A quadcopter's battery needs a deck to sit on, above the electronics. 500 decks are needed a year. Positions are from the craft's centre, x right and y forward.

- It rests on six posts with M3 threads at (±11.4, 48.5), (±12.2, 28) and (±10.6, -42.7).
- The 75 g pack is held by a strap round the deck, and tugs with up to 8 N.
- Four 76.2 mm propellers turn about (±54.3, ±40.9), just below the deck's level. Stay out of their circles.
- A camera pivots at y 39, 10.4 mm below the deck's underside. Its lens is 13.4 mm across, with a rim 9 mm ahead of the pivot that is bevelled by 0.6 mm, and tilts up to 40 degrees.
- A radio receiver, 11 mm wide and 14 mm long, is taped underneath on the centreline, with its rear edge at y -39. Its plug enters from behind and must be reachable, and its signal mustn't be screened.
- Keep it light; it flies in damp weather.

The load is small, so this can be thin. Glass-epoxy sheet is light, ignores damp and lets radio through, which carbon or aluminium wouldn't. It is drilled and routed, 2 mm thick.

With 8 N midway along the 71 mm between middle and rear posts, the moment is 8 x 71 / 4 = 142 N mm. At least 15 mm of width is left between the windows, so the stress is 142 / (15 x 2² / 6) = 14 MPa.

The outline stays nearly 2 mm or more outside the propeller circles. It draws in to 27.4 mm from y -12 to 15, between wider shoulders that keep a strap there.

At 40 degrees the lens rim rises 10.5 mm, more than the room below, so a notch in the front edge runs back to y 38.3. A notch in the tail gives access to the receiver's plug. Triangular windows save weight. The four short slots are meant for cable ties, but the taped receiver covers them all, so no tie passes while it is there. No need above calls for one, so the slots should be left out. There are also two spare M2 holes.

The part in CadQuery (millimetres):

```python
"""Top plate."""

import math
import cadquery as cq

TOP_T = 2
FRONT_POST, MID_POST, REAR_POST = (11.4, 48.5), (12.2, 28), (10.6, -42.7)  # 3-inch blades pass the plate's edge there by nearly 2 or more
POSTS = [(side * x, y) for x, y in (FRONT_POST, MID_POST, REAR_POST) for side in (1, -1)]
M2_HOLE, M3_HOLE = 2.2, 3.2
SPARE_HOLE = (13.7, -21.3)
WINDOW_R = 1
SLOT_R = 0.75
TOP_HALF = [(0, -44.5, -5), (*REAR_POST, 3.6), (23.2, -36, -10), (21.2, -30, -8), (12.3, SPARE_HOLE[1], 4), (23.7, -12, -10),
            (33.7, 15, -20), (10.5, 27, 5), (33.7, 37.5, -20), (*FRONT_POST, 3.6), (3, 43.3, -5)]
TOP_ARROWS = [(5, -15.7, -25.8), (3.2, -9.3, -5.2), (3.2, 8.3, 3.8), (2.9, 14.3, 18.3)]
TOP_PAIRS = [[(6.8, -4.2), (6.8, 3.2), (3.5, -0.5)], [(7, 15.9), (7, 22.7), (5.3, 20.3)], [(8.2, -36), (8.2, -25.7), (6.7, -28.3), (6.7, -36)]]
STRAP_SLOT = (24.3, 29.3, 2.7)
TIE_SLOT_X, TIE_SLOT_YS, TIE_SLOT_L = 2.3, (-31.3, -37), 1.7


def belt(circles):
    """The outline of a belt laid anticlockwise round circles (x, y, r)."""
    normals = [math.atan2(y1 - y0, x1 - x0) - math.acos((r0 - r1) / math.hypot(x1 - x0, y1 - y0))
               for (x0, y0, r0), (x1, y1, r1) in zip(circles, circles[1:] + circles[:1])]
    outline = cq.Workplane("XY")
    for i, ((x, y, r), on, off) in enumerate(zip(circles, normals[-1:] + normals, normals)):
        sweep = (off - on) % math.tau if r > 0 else -((on - off) % math.tau)
        start, middle, end = [(x + r * math.cos(on + sweep * t), y + r * math.sin(on + sweep * t)) for t in (0, 0.5, 1)]
        outline = outline.lineTo(*start) if i else outline.moveTo(*start)
        outline = outline.threePointArc(middle, end)
    return outline.close()


def mirrored(circles):
    return [(-x, y, r) for x, y, r in reversed(circles)]


def both_sides(half):
    return half + [circle for circle in mirrored(half) if circle[0]]


def windows(arrows, pairs):
    middle = [[(x, y, WINDOW_R) for x, y in ([(-w, base), (w, base), (0, apex)] if apex > base else [(w, base), (-w, base), (0, apex)])]
              for w, base, apex in arrows]
    right = [[(x, y, WINDOW_R) for x, y in corners] for corners in pairs]
    return middle + right + [mirrored(window) for window in right]


def top_windows():
    ties = [[(side * TIE_SLOT_X, y + end * TIE_SLOT_L / 2, SLOT_R) for end in (1, -1)] for side in (1, -1) for y in TIE_SLOT_YS]
    return windows(TOP_ARROWS, TOP_PAIRS) + [[(0, y, STRAP_SLOT[2]) for y in STRAP_SLOT[:2]]] + ties


plate = belt(both_sides(TOP_HALF)).extrude(TOP_T)
for window in top_windows():
    plate = plate.cut(belt(window).extrude(TOP_T))

result = (
    plate.faces(">Z").workplane(origin=(0, 0, TOP_T))
    .pushPoints(POSTS).hole(M3_HOLE)
    .pushPoints([SPARE_HOLE, (-SPARE_HOLE[0], SPARE_HOLE[1])]).hole(M2_HOLE)
)
```
